The touch screen of a public robot, 350 g and leaning back 33 degrees, has to be held in its frame without visible screws, and wiping water must stay out; 2,000 a year. Its glass is 243.4 x 157.4 mm and 1.5 mm thick, with 8.7 mm corners, and should end flush with the frame. Centred under the glass, the frame has a recess 2.5 mm deep and 1.1 mm wider than the glass on every side, with a flat ledge round an opening of about 230.3 x 145.3 mm for the panel behind.

Holding and sealing fall to one piece: a frame of double-sided foam tape. The recess is 2.5 mm deep and the glass 1.5 mm thick, so the tape is 1 mm, and the glass ends flush.

Its outside follows the glass, corners included, so no groove runs in under the edge. Water can still stand in the 1.1 mm gap round the glass, against the tape's edge, so the foam must be closed-cell: an open-cell one would soak it through to the panel. It is 5 mm wide. The ledge under the glass is about 6 mm wide at its narrowest, so the tape stays 1 mm back from the opening and no sticky edge touches the panel.

That gives some 3,800 mm² of bond for 3.4 N of weight, under 1 kPa. Foam also evens out a slightly warped ledge, which would strain the glass if it lay hard. The frame is cut in one piece on a steel-rule die, so there are no joints at the corners.

The part in CadQuery (millimetres):

```python
"""Display gasket. Double-sided foam tape, which beds and holds the glass."""

import cadquery as cq

HEAD_W = 250
HEAD_H = 164
HEAD_R = 12
GLASS_RIM = 3.3
GASKET_T = 1
GASKET_W = 5
GLASS, GLASS_R = (HEAD_W - 2 * GLASS_RIM, HEAD_H - 2 * GLASS_RIM), HEAD_R - GLASS_RIM


opening = (
    cq.Workplane("XY")
    .rect(*(size - 2 * GASKET_W for size in GLASS))
    .extrude(GASKET_T)
    .edges("|Z")
    .fillet(1)
)

gasket = (
    cq.Workplane("XY")
    .rect(*GLASS)
    .extrude(GASKET_T)
    .edges("|Z")
    .fillet(GLASS_R)
    .cut(opening)
)

result = gasket
```
